The deck of a lifting robot truck rests on a 4 mm steel carrier plate, 700 long. Two stiffeners under it pass the load to the lift's posts. Each robot takes two, so 400 a year. Datum: the plate's underside and the stiffener's own centreline, midway along.

- Two posts stand at 85 either side of the middle, with flat tops 19.5 below the plate. Nothing may hang lower than that.
- Each post takes an M10 cap screw, put in from above through a 20 mm hole in the plate.
- Tapped blocks under the plate, 6 thick, come within 27 of the centreline at 190 either side of the middle. They are 40 long. Over each, a 22 mm hole in the plate comes within 24 and takes a 20 mm boss of the deck, so no weld may run into it.
- A rack may bear on the plate as far as 330 from the middle. The worst case is 750 N at each end of one stiffener.
- The part is welded to the plate and coated with it.

With only 19.5 mm of height, an open section is weak, but the plate above can close it. I bend a U from 3 mm S235, open upward, and weld its edges to the plate to form a box.

It is 50 wide, which passes the tapped blocks with 2 mm to spare and leaves room inside for the M10 heads. Beside each block I leave out 40 mm of weld: a torch can't reach into that gap, and the hole in the plate bares 1 mm of the wall's edge. The web lies on the posts, with an 11 mm hole over each.

The length is 660, so it supports the plate right out to where a rack can bear. From there to the post is 245, and 750 N gives 184 N m. The weakest section is at the post, where web and plate both have holes. Counting only the 50 mm of plate above the channel, the box still has about 26,000 mm⁴ and sees 84 MPa. The U alone would be several times weaker.

Laser cutting and two bends need no tool of their own, and the 3 mm inside radius suits the sheet.

CAD program (build123d, mm):

```python
"""Carrier channel, open upward. Its origin lies midway along, on the web's underside, 19.5 below the carrier plate."""

from build123d import *

LEFT, RIGHT = SIDES = (1, -1)
Z = Vector(0, 0, 1)
HIGH = (Align.CENTER, Align.CENTER, Align.MAX)
FREE = {3: 3.4, 4: 4.5, 5: 5.5, 6: 6.6, 8: 9, 10: 11}
SKIN_T = 1.5
DECK_TOP = 345
CARRIER_T = 4
CARRIER_Z = DECK_TOP - SKIN_T - CARRIER_T
CHANNEL_W, CHANNEL_L, CHANNEL_T, CHANNEL_Z = 50, 660, 3, 320
POST_Y = 85
CHANNEL_PATH = [(-CHANNEL_W / 2, CARRIER_Z - CHANNEL_Z), (-CHANNEL_W / 2, 0), (CHANNEL_W / 2, 0), (CHANNEL_W / 2, CARRIER_Z - CHANNEL_Z)]


def bores(d, depth, places):
    """Flat-bottomed holes from each place down its z axis."""
    with Locations(*places):
        Cylinder(d / 2, depth, align=HIGH, mode=Mode.SUBTRACT)


def folded(path, t, r):
    """The section of a sheet of thickness t that is bent along path with inside radius r."""
    points = [Vector(p) for p in path]
    lefts = [Z.cross((b - a).normalized()) for a, b in zip(points, points[1:])]
    other = [p + (a + b) * (t / (1 + a.dot(b))) for p, a, b in zip(points, lefts[:1] + lefts, lefts + lefts[-1:])]
    with BuildSketch(Plane.XZ) as sketch:
        Polygon(*[(p.X, p.Y) for p in points + other[::-1]], align=None)
        for p, q, a, b in zip(points[1:], other[1:], lefts, lefts[1:]):
            for corner, radius in zip((p, q), (r + t, r) if a.cross(b).Z > 0 else (r, r + t)):
                fillet(sketch.vertices().sort_by_distance(corner)[0], radius)
    return sketch.sketch


with BuildPart() as channel:
    extrude(folded(CHANNEL_PATH, CHANNEL_T, CHANNEL_T), CHANNEL_L / 2, both=True)
    bores(FREE[10], CHANNEL_T, [(0, s * POST_Y, CHANNEL_T) for s in SIDES])

result = channel.part
```
